A thumb opens this snap hook by pushing a button back along the barrel, with up to 100 N, and may press inwards as hard. Take as datum the point on the gate rod's axis level with the closed end of the barrel's slot: the slot is 2.3 mm wide, the rod and the barrel have radii of 2.1 and 4.4 mm, and the button must stop the 7 mm stroke against the slot's end. When shut, the rod's mortise lies 7.2 to 11.6 mm forward, 2.4 mm wide at its mouth, narrowing 1.5° a side to a round floor 1.35 mm beyond the axis; a 1 mm spring pin along the axis will hold the button there. All faces get 0.04 mm of bright plating, after which nothing may be formed, and 300,000 are needed a year for outdoor use.

Zinc die casting gives disc, neck and tenon in one piece, ready for plating once the pin's hole is drilled. The die parts through disc and neck, but a slide forms the whole tenon, so no seam crosses its thickness.

The disc is 9 mm across and slightly domed, with its underside about 1.3 mm clear of the barrel. The neck is 2.0 by 3.4 mm and has 0.15 mm a side in the slot.

A heel behind the neck meets the slot's end with its outer edge, 4.1 mm from the axis. A 100 N push on the crown, at 8.8 mm, then twists the button by 470 N·mm. A stop at the rod's surface, 2.1 mm out, would make that 670.

The tenon is 4.0 by 2.0 mm at its root, with 0.2 mm of play a side. A 1.1 mm hole runs through it, countersunk to lead the pin in. The 0.39 mm walls beside that hole are the weak spot, mainly if the button is pulled outwards.

The model, in FreeCAD:

```python
"""Button. The origin is on the rod's axis, 5.3 mm behind the slot's closed end; Y points forward and X out to the disc."""

import math

import FreeCAD as App
import Part
from FreeCAD import Vector

TIP_Y = 25.7
SLOT_END = 5.3
BOLT_D = 4.2
TAIL_Y = 6.2
STROKE = 7
BUTTON_D, BUTTON_X, BUTTON_Y = 9, 5.9, 13
BUTTON_RIM, BUTTON_H, BUTTON_EDGE, BUTTON_DRAFT = 1.8, 2.9, 0.5, 2
NECK_T, NECK_L = 2, 3.4
NECK_FRONT, NECK_EDGE, NECK_BLEND = 16.7, 0.4, 0.2
SOLE_X, HEEL_X, HEEL_LEAN = 2.3, 4.1, 2  # the heel meets the slot's end with its outer edge, which spares the tenon
TENON_L, TENON_R, TENON_DRAFT = 4, 1.2, 1.5  # as thick as the neck at its root; its tip is round about the pin
TENON_Y = NECK_FRONT - TENON_L
PIN_HOLE_D = 1.1
PIN_LEAD_D = 1.4


def tan(degrees):
    return math.tan(math.radians(degrees))


def section(x, y, length, inset=0):
    """The rounded section of the neck, the heel and the tenon."""
    radius = NECK_EDGE - inset
    dy = length / 2 - NECK_EDGE
    dz = NECK_T / 2 - NECK_EDGE
    corners = []
    for i, (sy, sz) in enumerate([(1, 1), (-1, 1), (-1, -1), (1, -1)]):
        points = []
        for degrees in (90 * i, 90 * i + 45, 90 * i + 90):
            a = math.radians(degrees)
            points.append(Vector(x, y + sy * dy + radius * math.cos(a), sz * dz + radius * math.sin(a)))
        corners.append(points)
    edges = []
    for i, points in enumerate(corners):
        edges.append(Part.Arc(*points).toShape())
        edges.append(Part.LineSegment(points[2], corners[(i + 1) % 4][0]).toShape())
    return Part.Wire(edges)


def drafted(x, y, length, depth, draft):
    """A section at x that narrows over its depth towards -X."""
    root = section(x, y, length)
    end = section(x - depth, y, length, depth * tan(draft))
    return Part.makeLoft([root, end], True, True)


def tenon():
    """The button's tenon."""
    tongue = drafted(SOLE_X, TENON_Y + TENON_L / 2, TENON_L, SOLE_X + BOLT_D / 2, TENON_DRAFT)
    top = Vector(0, TAIL_Y, TENON_R)
    bottom = Vector(0, TAIL_Y, -TENON_R)
    sides = Part.makePolygon(
        [top, Vector(BOLT_D, TAIL_Y, TENON_R), Vector(BOLT_D, TAIL_Y, -TENON_R), bottom]
    )
    end = Part.Arc(bottom, Vector(-TENON_R, TAIL_Y, 0), top).toShape()
    tip = Part.Face(Part.Wire(sides.Edges + [end])).extrude(Vector(0, TIP_Y - TAIL_Y, 0))
    return tongue.common(tip)


rim = BUTTON_D / 2

# Thumb disc
crown = BUTTON_H - BUTTON_RIM
dome_r = (crown**2 + rim**2) / (2 * crown)  # centred on the disc's axis
half = math.asin(rim / dome_r) / 2
outline = Part.makePolygon(
    [
        Vector(BUTTON_H, 0, 0),
        Vector(-rim * tan(BUTTON_DRAFT), 0, 0),
        Vector(0, rim, 0),
        Vector(BUTTON_RIM, rim, 0),
    ]
)
dome = Part.Arc(
    Vector(BUTTON_RIM, rim, 0),
    Vector(BUTTON_H - dome_r + dome_r * math.cos(half), dome_r * math.sin(half), 0),
    Vector(BUTTON_H, 0, 0),
).toShape()
button = Part.Face(Part.Wire(outline.Edges + [dome])).revolve(Vector(0, 0, 0), Vector(1, 0, 0), 360)
rim_edges = [e for e in button.Edges if len(e.Vertexes) == 1 and e.Vertexes[0].Y > rim / 2]
button = button.makeFillet(BUTTON_EDGE, rim_edges)
button.translate(Vector(BUTTON_X, BUTTON_Y, 0))

# Neck, heel and tenon
neck = Part.Face(section(SOLE_X, NECK_FRONT - NECK_L / 2, NECK_L)).extrude(Vector(BUTTON_X - SOLE_X, 0, 0))
button = button.fuse(neck)
margin = NECK_BLEND / 2
joint = App.BoundBox(
    BUTTON_X - 0.5,
    NECK_FRONT - NECK_L - margin,
    -NECK_T / 2 - margin,
    BUTTON_X + 0.5,
    NECK_FRONT + margin,
    NECK_T / 2 + margin,
)
joint_edges = [e for e in button.Edges if all(joint.isInside(v.Point) for v in e.Vertexes)]
button = button.makeFillet(NECK_BLEND, joint_edges)

heel = drafted(HEEL_X, SLOT_END + STROKE + NECK_L / 2, NECK_L, HEEL_X - SOLE_X, HEEL_LEAN)
button = button.fuse(heel).fuse(tenon()).removeSplitter()

pin = Vector(0, TENON_Y, 0)
forward = Vector(0, 1, 0)
pin_hole = Part.makeCylinder(PIN_HOLE_D / 2, TENON_L, pin, forward)
pin_lead = Part.makeCone(PIN_LEAD_D / 2, 0, PIN_LEAD_D / 2 / tan(90 / 2), pin, forward)
button = button.cut(pin_hole.fuse(pin_lead))

result = button
Part.show(result)
```
